- Carries two antennas at a racing drone's tail and survives being struck.
- Datum: midway between the rear posts, on the lower plate; y to the tail, z up.
- Posts: hexagons 5 mm across flats with flats fore and aft, 25 mm tall, at x = 11.5 and -11.5.
- Upper plate: z = 25 to 27. Its tail notch is 15.8 mm wide, narrowing to 9 mm at its front edge, y = -4.7. The plate comes off by rising 0.8 mm, sliding 7.2 mm forwards and lifting, with this part in place.
- Video antenna: hexagonal head 8 mm across flats and 11 mm long, tip at y = 7.5, z = 37.2, leaning 30 degrees to the tail. Below it is a 2.6 mm stem, 9 mm long, and a lead into the bay.
- Receiver antenna: 3 mm hub along x at y = -8.2, z = 31.5. Its thin lead also runs into the bay.
- Load: 50 N tailwards at z = 34.7.
- 1,000 a year.

Both antennas should push in and bend away when hit, so the holder is TPU, injection moulded and drawn along the posts. The mould also needs a side pin for each eye's bore and a slanted core for the collar's socket.

Sleeves 4.9 mm across flats stretch over the posts, and an arched bridge 4.8 mm thick joins them. From it a neck 15 mm wide rises through the notch. At the upper plate, 50 N on a lever of about 10 mm gives roughly 5 MPa, so the neck flexes.

The same blow twists the bridge, and this sets its thickness. Beside each sleeve its section, 4.8 by 11.6 mm, takes half of 50 N on a lever of 15.5 mm. That is about 390 N mm of twist and 6 MPa in shear, equal to some 10 MPa in tension, and TPU breaks at roughly 30 to 50 MPa. A bridge 2.4 mm thick would see 20 MPa in shear, equal to some 35 MPa in tension, and might tear when struck.

The collar's hexagonal socket is 7.7 mm across flats and stretches round the lower 4.8 mm of the 8 mm head. Its wall is about 2.3 mm at the socket's corners. Below, the stem lies in a 3.4 mm channel that is open to the tail, so that the mould's core can draw.

Two eyes with 2.8 mm bores grip the 3 mm hub. The receiver's lead enters by a slit under one eye and runs down the 1.4 mm gap between them into the bay. The eyes clear the plate by 1.3 mm, or 0.5 mm once it has risen to slide, and end just behind the notch's edge when the plate is slid forwards, so it lifts past.

The model, in build123d:

```python
"""Antenna holder. Sleeves for the rear standoffs, a neck through the top plate's notch, the video antenna's collar, and two eyes.

The origin is the whole drone's; the brief's datum lies at (0, 26, 12) here."""

from build123d import *

PAD_T = 2
BOTTOM_T = 2
ARM_T = 5
MIDDLE_T = 3
STANDOFF_L = 25
Z_ARM = PAD_T + BOTTOM_T
Z_MIDDLE = Z_ARM + ARM_T
Z_BAY = Z_MIDDLE + MIDDLE_T
Z_TOP = Z_BAY + STANDOFF_L
POST_X, POST_Y = 11.5, 26
POSTS = [(sx * POST_X, sy * POST_Y) for sy in (-1, 1) for sx in (1, -1)]
STANDOFF_FLATS = 5
SLEEVE_D, SLEEVE_FLATS, SLEEVE_L = 7.2, STANDOFF_FLATS - 0.1, STANDOFF_L + 0.3
LEAD_IN = 0.3  # the chamfer at the mouth of a soft socket
ANTENNA_Y, ANTENNA_Z, ANTENNA_LEAN = 33.5, 49.2, 30
ANTENNA_FLATS = 8
ANTENNA_HEAD_L = 11
ANTENNA_STEM_L = 9
COLLAR_R, COLLAR_TOP, COLLAR_BOTTOM, COLLAR_CHAMFER, STEM_WAY_D = 7.8, 6.2, 12, 0.9, 3.4
SOCKET_FLATS = ANTENNA_FLATS - 0.3  # the collar stretches round the head
EYE_Y, EYE_Z, EYE_D, EYE_W, EYE_GAP, EYE_CHAMFER = 17.8, 43.5, 6.4, 3.8, 1.4, 0.5
EYE_BORE, EYE_MOUTH = 2.8, 3.8  # they stretch round the 3 mm hub of a receiver's T antenna
LEAD_WAY_Y = 22.9  # that antenna's lead passes a slit under the right eye, then lies in the gap, which runs down into the bay
EYE_WEB, EYE_WEB_W = [(19.6, 45.6, 0), (24.2, 46, 0), (22.6, 42, 0), (20, 41.6, 0)], 7.4
NECK_HALF = [(4.2, 21.7, 0), (7.5, 25, 0), (7.5, 29.1, 0)]
NECK_Z, BRIDGE_T, BRIDGE_SPRING_Z = 34, 4.8, 24  # a blow on the eyes twists the bridge beside the sleeves


def outline(corners):
    """A face through corners (x, y, radius)."""
    with BuildSketch(mode=Mode.PRIVATE) as sketch:
        Polygon(*[c[:2] for c in corners], align=None)
        for x, y, radius in corners:
            if radius:
                fillet(sketch.vertices().sort_by_distance((x, y, 0))[0], radius)
    face = sketch.face()
    return face if face.normal_at().Z > 0 else -face


def both_sides(half):
    """The corners of an outline that is symmetric about X = 0."""
    return half + [(-x, y, r) for x, y, r in reversed(half) if x]


ANTENNA_PLACE = Pos(0, ANTENNA_Y, ANTENNA_Z) * Rot(-ANTENNA_LEAN, 0, 0)
ON_BASE = (Align.CENTER, Align.CENTER, Align.MIN)


def sleeve_bores(posts):
    with BuildPart(mode=Mode.PRIVATE) as bore:
        with BuildSketch():
            RegularPolygon(SLEEVE_FLATS / 2 + LEAD_IN, 6, major_radius=False)
        extrude(amount=2 * LEAD_IN, taper=30)
        with BuildSketch():
            RegularPolygon(SLEEVE_FLATS / 2, 6, major_radius=False)
        extrude(amount=SLEEVE_L)
    return [Pos(x, y, Z_BAY) * bore.part for x, y in posts]


axis, eye_end = Plane(ANTENNA_PLACE), EYE_GAP / 2 + EYE_W
with BuildPart(mode=Mode.PRIVATE) as neck:
    extrude(Plane.XY.offset(NECK_Z) * outline(both_sides(NECK_HALF)), EYE_Z - NECK_Z)
    split(bisect_by=axis.offset(1 - COLLAR_BOTTOM), keep=Keep.BOTTOM)
with BuildPart(mode=Mode.PRIVATE) as eyes:
    with Locations((0, EYE_Y, EYE_Z)):
        Cylinder(EYE_D / 2, 2 * eye_end, rotation=(0, 90, 0))
    chamfer(eyes.edges().filter_by(GeomType.CIRCLE), EYE_CHAMFER)
with BuildPart() as holder:
    with BuildSketch(axis.offset(-COLLAR_BOTTOM)):
        RegularPolygon(COLLAR_R, 6)
    extrude(amount=COLLAR_BOTTOM - COLLAR_TOP)
    chamfer(holder.faces().sort_by(Axis(axis.origin, axis.z_dir))[-1].edges(), COLLAR_CHAMFER)
    add(neck.part)
    arch = [(0, NECK_Z, 0), (POST_X - STANDOFF_FLATS / 2, BRIDGE_SPRING_Z, 0), (POST_X, BRIDGE_SPRING_Z, 0), (POST_X, Z_TOP, 0)]
    extrude(Plane.XZ.offset(-POST_Y) * outline(both_sides(arch)), BRIDGE_T / 2, both=True)
    with Locations(*[(x, y, Z_BAY) for x, y in POSTS[2:]]):
        Cylinder(SLEEVE_D / 2, SLEEVE_L, align=ON_BASE)
    add(sleeve_bores(POSTS[2:]), mode=Mode.SUBTRACT)
    extrude(Plane.YZ * outline(EYE_WEB), EYE_WEB_W / 2, both=True)
    add(eyes.part)
    with Locations(*[Pos(0, EYE_Y, EYE_Z) * Rot(0, a, 0) * Pos(0, 0, eye_end) for a in (90, -90)]):
        CounterSinkHole(EYE_BORE / 2, EYE_MOUTH / 2, eye_end, 60)
    with Locations((0, LEAD_WAY_Y, EYE_Z)):
        Box(EYE_GAP, 2 * EYE_D, 2 * STANDOFF_L, align=(Align.CENTER, Align.MAX, Align.CENTER), mode=Mode.SUBTRACT)
    with Locations((0, EYE_Y, EYE_Z)):
        Box(eye_end, EYE_GAP, EYE_D, align=(Align.MAX, Align.CENTER, Align.MAX), mode=Mode.SUBTRACT)
    with BuildSketch(axis):
        RegularPolygon(SOCKET_FLATS / 2, 6, major_radius=False, rotation=30)
    extrude(amount=-ANTENNA_HEAD_L, mode=Mode.SUBTRACT)
    with BuildSketch(axis.offset(-COLLAR_TOP)):
        RegularPolygon(SOCKET_FLATS / 2 + LEAD_IN, 6, major_radius=False, rotation=30)
    extrude(amount=-2 * LEAD_IN, taper=45, mode=Mode.SUBTRACT)
    with Locations(ANTENNA_PLACE):
        Hole(STEM_WAY_D / 2, COLLAR_BOTTOM)
    with BuildSketch(axis.offset(-COLLAR_BOTTOM)):  # under the collar the stem's way is open to the tail, so that the core draws
        SlotCenterPoint((0, COLLAR_R / 2), (0, 0), STEM_WAY_D)
    extrude(amount=-ANTENNA_STEM_L, mode=Mode.SUBTRACT)

result = holder.part
```
